A football table has two identical long walls, leaned on with 800 N in rooms that turn dry and damp; 4,000 a year. From the middle of the rod line (x, z in mm) it takes 28 mm bearing sleeves with two 5.2 mm side ribs at x −584.5, −417.5, −83.5 and 250.5; rod anchors at the mirrored places, each with M5 bolts 15 mm out at 0°, 90° and 180° from x (35° more at 584.5); M8 ties at (±693, 1); M10 leg bolts at (±289, −140) and (±386, −202), above leg shoulders at z −225; 22 x 40 bearers below z −91 at x 0 and ±350; 6 mm ramps, 240 long, rising outward at 25° from (±512, −208); a 6 mm score wire at (−602, 19); and 6 mm dowels at (±632, 17), (±674, 17), (±621, −18), (±621, −62), (±714, −22) and (±732, −69). A returned 35 mm ball waits at (−530, −181), to be picked out by hand.

Every neighbour is placed from one datum, so the panel is routed in one piece from 25 mm beech-veneered MDF. Solid beech would swell across its height and strain the dowelled boards.

Strength is no problem: 800 N midway between legs 720 mm apart gives 144 Nm, or about 0.6 MPa over a depth of 249 mm. The wall's end is the worse place to lean: 395 mm beyond the middle of a leg, 800 N gives 316 Nm, or about 1.1 MPa over a depth of 261 mm, where MDF bears nearly 20 MPa. The thickness is used by the housings instead. Bearers enter 10 mm, ramps 6 mm and dowels 14 mm, all blind, so the outside stays clean. Mortises and grooves have 0.4 to 0.6 mm of play and a 1 mm chamfer, because several boards must enter at once while the glue is wet.

The bottom edge is flat over the leg shoulders. The ball leaves through an oval of 104 x 62 mm. Its lower edge is at z −170, about 11 mm above the ball's centre, and the rounding of that edge starts at z −173, still 8 mm above the centre, so the ball stays in until a hand lifts it. Outer edges are rounded to 3 mm for forearms. The oval's edges are rounded to 3 mm too, on both faces, because a hand reaches through them for every ball and would scrape on square veneered ones.

The part in CadQuery (millimetres):

```python
"""Side panel. Origin at the middle of the rod line; y is the height, the brief's z. Inner face at z = 0, outer face at z = 25."""

from math import cos, radians, sin
import cadquery as cq

ROD_Z, ROD_PITCH = 802, 167
SIDE_T = 25
EDGE_R = 3
GOAL_X = 612
SIDE_LOW = -225
SIDE_CORNERS = [(0, 44, 15000), (500, 33, 500), (755, 55, 108), (755, -134, 108), (565, -219, 60),
                (450, SIDE_LOW, 200), (260, SIDE_LOW, 500), (0, -199, 2000)]  # x, height, radius
OVAL_AT, OVAL_W, OVAL_H = (-519, -139), 104, 62
TIE_AT = (693, 1)
TIE_HOLE = 8.5
DOWEL_D = 6
SIDE_DOWEL_HOLE = 15
FIT = 0.2
CHAMFER = 1
DECK_H = 6
DECK_T = 22
DECK_W = 98
DECK_DOWELS = (20, 62)
END_T = 12
END_LEAN = 21
END_DOWELS = (28, 78)
WALL_T = 18
GROOVE = 6
GROOVE_PLAY = 0.6
WALL_DOWELS = (-62, -18)
PITCH_H, VINYL_T, PITCH_T = -78, 1, 12
BOARD_H = PITCH_H - VINYL_T
PITCH_LOW = BOARD_H - PITCH_T
BEARER_XS, BEARER_T, BEARER_H = (-350, 0, 350), 22, 40
BAR_R, MORTISE = 4, 10
RAMP_AT, RAMP_SLOPE, RAMP_W, RAMP_T = (512, -208), 25, 240, 6
LEG_BOLTS = [(289, 662), (386, 600)]
BOLT_HOLE = 10.5
SCORE_OFF = 10
SCORE_H = 19
WIRE_HOLE = 6.1
WIRE_IN = 10
REACH = 320
FIGURE_HALF = 17
LAST, KEEPER_REACH = REACH - FIGURE_HALF, 60
ROWS = [(-3.5 * ROD_PITCH, [KEEPER_REACH])] + [(k * ROD_PITCH, [LAST - i * gap for i in range(n)])
                                               for k, n, gap in ((-2.5, 2, 280), (-0.5, 5, 119), (1.5, 3, 195))]
BEARING_D = 28
BEARING_HOLE = 28.2
ANCHOR_R, ANCHOR_HOLE, ANCHOR_ANGLES, ANCHOR_TURNS = 15, 5.5, (0, 90, 180), (35, 0, 0, 0)


def both(points):
    return [(s * x, y) for s in (1, -1) for x, y in points]


def rounded(corners):
    """A polygon through (x, y, radius)."""
    shape = cq.Sketch().face(cq.Wire.makePolygon([cq.Vector(x, y, 0) for x, y, _ in corners], close=True))
    for x, y, radius in corners:
        if radius:
            shape = shape.vertices(cq.selectors.NearestToPointSelector((x, y, 0))).fillet(radius).reset()
    return shape


DECK_AT = cq.Location((GOAL_X, 0, DECK_H))
END_AT = DECK_AT * cq.Location((DECK_W, 0, 0), (0, 1, 0), -END_LEAN)
WALL_AT = cq.Location((GOAL_X, 0, 0))
DECK_PINS = [(x, DECK_T / 2) for x in DECK_DOWELS]
END_PINS = [(-END_T / 2, -z) for z in END_DOWELS]
WALL_PINS = [(WALL_T / 2, z) for z in WALL_DOWELS]
SIDE_DOWELS = both([(p[0], p[2]) for at, pins in ((DECK_AT, DECK_PINS), (END_AT, END_PINS), (WALL_AT, WALL_PINS))
                    for p in [(at * cq.Location((x, 0, z))).toTuple()[0] for x, z in pins]])
ANCHOR_BOLTS = [(-x + ANCHOR_R * cos(radians(a + turn)), ANCHOR_R * sin(radians(a + turn)))
                for (x, _), turn in zip(ROWS, ANCHOR_TURNS) for a in ANCHOR_ANGLES]
RIB_NOTCHES = [(x + s * BEARING_D / 2, 0) for x, _ in ROWS for s in (1, -1)]
SIDE_HOLES = {ANCHOR_HOLE: ANCHOR_BOLTS + RIB_NOTCHES, TIE_HOLE: both([TIE_AT]), BOLT_HOLE: both([(x, z - ROD_Z) for x, z in LEG_BOLTS]),
              BEARING_HOLE: [(x, 0) for x, _ in ROWS]}
WIRE_AT = (SCORE_OFF - GOAL_X, SCORE_H)


def side_outline():
    return rounded(SIDE_CORNERS[::-1] + [(-x, z, r) for x, z, r in SIDE_CORNERS[1:-1]])


def side_mortises():
    return (
        cq.Workplane("XY")
        .pushPoints([(x, PITCH_LOW - BEARER_H / 2) for x in BEARER_XS])
        .rect(BEARER_T + 2 * FIT, BEARER_H + 2 * FIT)
        .extrude(MORTISE)
        .edges("|Z")
        .fillet(BAR_R + FIT)
    )


def side_grooves():
    return (
        cq.Workplane("XY", origin=(*RAMP_AT, 0))
        .transformed(rotate=(0, 0, RAMP_SLOPE))
        .center(RAMP_W / 2, (GROOVE_PLAY - RAMP_T) / 2)
        .slot2D(RAMP_W + RAMP_T + GROOVE_PLAY, RAMP_T + GROOVE_PLAY)
        .extrude(GROOVE)
        .mirror("YZ", (0, 0, 0), union=True)
    )


side = (
    cq.Workplane("XY")
    .placeSketch(side_outline())
    .extrude(SIDE_T)
    .faces("<Z or >Z")
    .edges()
    .fillet(EDGE_R)
)

side = side.cut(side_mortises()).cut(side_grooves())
mouths = [edge for wire in side.faces("<Z").val().innerWires() for edge in wire.Edges()]
side = side.newObject(mouths).chamfer(CHAMFER)  # leads the board in

side = side.moveTo(*OVAL_AT).ellipse(OVAL_W / 2, OVAL_H / 2).cutBlind(SIDE_T)
side = side.faces("%EXTRUSION").edges("<Z or >Z").fillet(EDGE_R)  # a hand reaches through for every ball
for d, places in SIDE_HOLES.items():
    side = side.pushPoints(places).circle(d / 2).cutBlind(SIDE_T)

side = side.pushPoints(SIDE_DOWELS).circle(DOWEL_D / 2).cutBlind(SIDE_DOWEL_HOLE)
side = side.pushPoints([WIRE_AT]).circle(WIRE_HOLE / 2).cutBlind(WIRE_IN)

result = side
```
